Main frame of a closed 400 W servo motor; 60,000 a year. z runs rearward from the mounting face; sideways is seen from the rear.
- Machine: 60 mm square flange, four M5 bolts on a 70 mm circle at 45°, driven from behind; pilot 50 h7, 3 mm high.
- Front bearing 35 × 11 at z 4, kept by a DIN 472 ring; seal 35 × 5 from z −2.6.
- The 28.1 mm rotor enters from the front.
- Stator 54.09 mm across, z 24.4 to 72, shrunk in; coil ends reach 6.5 mm forward.
- Rear bracket at z 85: 54.77 mm spigot, 2.5 mm long; four M3 screws, 60.5 mm circle, from 30°.
- Top flat: 6 mm cable clamped at z 75.2, 3 mm right, axis 5.1 mm up; M2 clamp screws at z 67.9, 5.6 mm either side of it, seats 3.1 mm up; M3 earth screw at z 78.3, 4.8 mm left; three cores enter at the rear edge.
- Hood over the earth screw and the cores' way in: z 70.5 to 89.8, 19 mm wide, sealed on a 1.5 mm rubber pad squeezed to 1.2 mm; it is also the cable clamp's upper jaw.
- 371 N on the bearing, 3.8 N m on the stator, 100 °C, IP55.

The frame must locate bearing and stator on one axis and carry heat to the flange, so it is one A380 die casting with both bores turned. Four slides form the outside, which lets the body stay parallel over its length; the corner channels lean slightly for them.

The channels are 11 mm wide, so an 8.5 mm M5 head and its key reach the 6.5 mm thick ears from behind. They leave about 2.2 mm of wall over the stator, against 3 mm at the flats.

For the shrink fit, heating to 160 °C opens the 54 mm seat by 0.17 mm, more than the 0.09 mm interference. A cast pocket round the front bearing keeps its boss to a wall of 3 to 3.5 mm.

On top, a cradle with a 3.5 mm radius presses 0.5 mm into the cable's jacket. Bosses lengthen the threads of the M2 and earth screws, and a 9 mm notch lets the cores in.

The part in FreeCAD (millimetres):

```python
"""Housing."""

import FreeCAD as App
import Part
from FreeCAD import Vector
from math import cos, radians, sin, tan

FRAME = 60
HALF = FRAME / 2
FLAT_HALF = 19
CHANNEL_R = 5.5
CHANNEL_LEAN = 0.2
EDGE_R = 1.5
EAR_T = 6.5
EAR_R, EAR_EDGE_R = 4.5, 0.6
MOUNT_CIRCLE, MOUNT_HOLE = 70, 5.8  # 60 mm servo flange, for M5 bolts
PILOT_D, PILOT_H = 50, 3  # pilot 50 h7
HOUSING_END = 85
SEAM_CHAMFER = 0.5
LEAD_IN, RELIEF = 0.4, 0.2
FRONT_OD = 35
FRONT_W = 11
FRONT_Z = 4
FRONT_SHOULDER = FRONT_Z + FRONT_W
FRONT_BOSS_D, FRONT_BOSS_END, FRONT_WALL_Z = 41, 16.4, 2
ROTOR_WAY_D = 30.5
BORE_RING_D, BORE_RING_T, BORE_GROOVE_W = 37, 1.5, 1.6  # DIN 472
RING_PLAY = 0.06  # lets the circlip snap in at the short limit of its seat
BORE_GROOVE_Z = FRONT_Z - BORE_RING_T
BORE_SHOULDER = FRONT_SHOULDER + RING_PLAY
SHEET, SHEETS = 0.35, 136
STACK = SHEET * SHEETS
STACK_Z = 24.4
STACK_END = STACK_Z + STACK
STATOR_D = 54
MOUTH_D, SHOULDER_D = 54.8, 52.8
WIRE_NOTCH_W = 9
WIRE_NOTCH_Z = 81.6
SCREW_CIRCLE = 60.5
BRACKET_SCREW_ANGLE = 30
PAD_T = 1.5
PAD_SQUEEZE = 0.3
FOOT_H = PAD_T - PAD_SQUEEZE
POWER_D = 6
POWER_Y, POWER_Z = 3, 3.9  # the lead enters beside the earth screw
CLAMP_SCREW_X = 67.9
CLAMP_SCREW_PITCH = 11.2
CLAMP_BOSS_D = 5
CLAMP_BOSS_H = 3.1
CLAMP_X = 75.2
CLAMP_BITE = 0.5
CLAMP_R = 3.5
CRADLE_W = 8
CRADLE_T = 2
CRADLE_H = 4
EARTH_X, EARTH_Y, EARTH_BOSS_D, EARTH_BOSS_H = 78.3, -4.8, 6.2, 1.4


def polar(r, angle):
    return r * cos(radians(angle)), r * sin(radians(angle))


def turned(point, angle):
    c, s = polar(1, angle)
    return point[0] * c - point[1] * s, point[0] * s + point[1] * c


def four(circle, angle):
    return [polar(circle / 2, angle + 90 * k) for k in range(4)]


MOUNT_HOLES = four(MOUNT_CIRCLE, 45)
BRACKET_SCREWS = four(SCREW_CIRCLE, BRACKET_SCREW_ANGLE)
CLAMP_SCREWS = [(CLAMP_SCREW_X, POWER_Y + side * CLAMP_SCREW_PITCH / 2) for side in (1, -1)]


def section(points):
    """A half section of (r, z) points, to be revolved about z."""
    corners = [Vector(r, 0, z) for r, z in points]
    return Part.Face(Part.makePolygon(corners + corners[:1]))


def revolved(face):
    return face.revolve(Vector(0, 0, 0), Vector(0, 0, 1), 360)


def rounded(corners):
    """A face from (point, radius) corners; radius 0 leaves a corner sharp."""
    bends = []
    for i, (p, r) in enumerate(corners):
        if r == 0:
            bends.append((p, None, p))
            continue
        a = (corners[i - 1][0] - p).normalize()
        b = (corners[(i + 1) % len(corners)][0] - p).normalize()
        half = a.getAngle(b) / 2
        middle = p + (a + b).normalize() * (r / sin(half) - r)
        bends.append((p + a * (r / tan(half)), middle, p + b * (r / tan(half))))
    edges = []
    for i, (start, middle, end) in enumerate(bends):
        if middle is not None:
            edges.append(Part.Arc(start, middle, end).toShape())
        edges.append(Part.LineSegment(end, bends[(i + 1) % len(bends)][0]).toShape())
    return Part.Face(Part.Wire(edges))


def frame_outline(z):
    """The square body with its four bolt channels, whose walls lean for the die's slides."""
    edge, corner = FLAT_HALF - CHANNEL_LEAN, FLAT_HALF + CHANNEL_LEAN
    corners = []
    for k in range(4):
        for p, r in (((HALF, edge), EDGE_R), ((corner, corner), CHANNEL_R), ((edge, HALF), EDGE_R)):
            x, y = turned(p, 90 * k)
            corners.append((Vector(x, y, z), r))
    return rounded(corners)


def tapped(d, core, thread_l, drill_l):
    """A blind tapped hole from z = 0 downward, ending in the drill's point."""
    point = core / 2 / tan(radians(70))
    return revolved(section([(0, 0), (d / 2, 0), (d / 2, -thread_l), (core / 2, -thread_l), (core / 2, -drill_l), (0, -drill_l - point)]))


def on_top(shape, along, across, above=0):
    """The shape moved to a place on the top flat of a frame piece, with its z pointing up."""
    place = App.Placement(Vector(across, HALF + above, along), App.Rotation(Vector(1, 0, 0), -90))
    return shape.transformed(place.toMatrix())


BRACKET_THREAD_L, BRACKET_DRILL_L = 7, 8.5
HOOD_THREAD_L, HOOD_DRILL_L = 4.3, 5.1
POCKET_D, POCKET_DRAFT = 49.6, 2
BEARING_BORE = [(FRONT_OD / 2 + LEAD_IN, -PILOT_H), (FRONT_OD / 2, -PILOT_H + LEAD_IN), (FRONT_OD / 2, BORE_SHOULDER),
                (ROTOR_WAY_D / 2, BORE_SHOULDER), (ROTOR_WAY_D / 2, FRONT_BOSS_END)]
STATOR_SEAT = [(MOUTH_D / 2 + LEAD_IN, HOUSING_END), (MOUTH_D / 2, HOUSING_END - LEAD_IN), (MOUTH_D / 2, STACK_END + 2),
               (STATOR_D / 2, STACK_END + 1), (STATOR_D / 2, STACK_Z), (SHOULDER_D / 2, STACK_Z), (SHOULDER_D / 2, FRONT_BOSS_END)]


def winding_pocket():
    """The cast pocket round the front bearing's boss, which keeps the boss's wall thin; the coil ends stop behind it."""
    lean = tan(radians(POCKET_DRAFT)) * (FRONT_BOSS_END - FRONT_WALL_Z)
    return rounded([
        (Vector(0, 0, FRONT_BOSS_END), 0),
        (Vector(FRONT_BOSS_D / 2, 0, FRONT_BOSS_END), 1),
        (Vector(FRONT_BOSS_D / 2 + lean, 0, FRONT_WALL_Z), 1),
        (Vector(POCKET_D / 2 - lean, 0, FRONT_WALL_Z), 1),
        (Vector(POCKET_D / 2, 0, FRONT_BOSS_END), 0),
        (Vector(0, 0, STACK_Z), 0),
    ])


def cable_cradle():
    """The lower jaw of the cable clamp, rising along y"""
    w, t = CRADLE_W / 2, CRADLE_T / 2
    draft = CRADLE_H * tan(radians(3))
    cradle = Part.makeWedge(-w, 0, -t, -t + draft, -w + draft, w, CRADLE_H, t, t - draft, w - draft)
    cable_y = FOOT_H + POWER_Z - POWER_D / 2 + CLAMP_BITE + CLAMP_R
    return cradle.cut(Part.makeCylinder(CLAMP_R, CRADLE_T, Vector(0, cable_y, -t)))


def housing_skin():
    """Flange and body before the bores are cut."""
    corners = [turned((HALF, HALF), 90 * k) for k in range(4)]
    flange = rounded([(Vector(x, y, 0), EAR_R) for x, y in corners]).extrude(Vector(0, 0, EAR_T))
    flange = flange.makeFillet(EAR_EDGE_R, [e for e in flange.Edges if e.BoundBox.ZMin > EAR_T - 0.01])
    body_z = EAR_T - EAR_EDGE_R
    body = frame_outline(body_z).extrude(Vector(0, 0, HOUSING_END - body_z))
    body = body.makeChamfer(SEAM_CHAMFER, [e for e in body.Edges if e.BoundBox.ZMin > HOUSING_END - 0.01])
    skin = flange.fuse(body).removeSplitter()
    skin = skin.cut(revolved(winding_pocket()))
    # Cradle, and bosses for the clamp screws and the earth screw
    bosses = [cable_cradle().translated(Vector(POWER_Y, HALF, CLAMP_X))]
    for screw in CLAMP_SCREWS:
        bosses.append(on_top(Part.makeCone(CLAMP_BOSS_D / 2 + 0.15, CLAMP_BOSS_D / 2 - 0.05, CLAMP_BOSS_H), *screw))
    bosses.append(on_top(Part.makeCone(EARTH_BOSS_D / 2 + 0.1, EARTH_BOSS_D / 2, EARTH_BOSS_H), EARTH_X, EARTH_Y))
    return skin.multiFuse(bosses).removeSplitter()


pilot = Part.makeCylinder(PILOT_D / 2, PILOT_H, Vector(0, 0, -PILOT_H))
pilot = pilot.makeChamfer(LEAD_IN, [e for e in pilot.Edges if e.BoundBox.ZMax < -PILOT_H + 0.01])
housing = housing_skin().fuse(pilot).removeSplitter()

cuts = [
    revolved(section([(0, -PILOT_H), *BEARING_BORE, (0, FRONT_BOSS_END)])),
    revolved(section([(0, HOUSING_END), *STATOR_SEAT, (0, FRONT_BOSS_END)])),
    Part.makeCylinder(STATOR_D / 2 + RELIEF, BORE_GROOVE_W, Vector(0, 0, STACK_Z)),
    Part.makeCylinder(BORE_RING_D / 2, BORE_GROOVE_W, Vector(0, 0, BORE_GROOVE_Z)),
]
for x, y in MOUNT_HOLES:
    cuts.append(Part.makeCylinder(MOUNT_HOLE / 2, EAR_T, Vector(x, y, 0)))
for x, y in BRACKET_SCREWS:
    cuts.append(tapped(3, 2.5, BRACKET_THREAD_L, BRACKET_DRILL_L).translated(Vector(x, y, HOUSING_END)))
# Way for the phase cores, and threads for the earth screw and the clamp screws
cuts.append(Part.makeBox(WIRE_NOTCH_W, 12, 2 * (HOUSING_END - WIRE_NOTCH_Z), Vector(-WIRE_NOTCH_W / 2, HALF - 6, WIRE_NOTCH_Z)))
cuts.append(on_top(Part.makeCylinder(1.5, 6, Vector(0, 0, -6)), EARTH_X, EARTH_Y, EARTH_BOSS_H))
for screw in CLAMP_SCREWS:
    cuts.append(on_top(tapped(2, 1.6, HOOD_THREAD_L, HOOD_DRILL_L), *screw, CLAMP_BOSS_H))

for tool in cuts:
    housing = housing.cut(tool)

result = housing.removeSplitter()
Part.show(result)
```
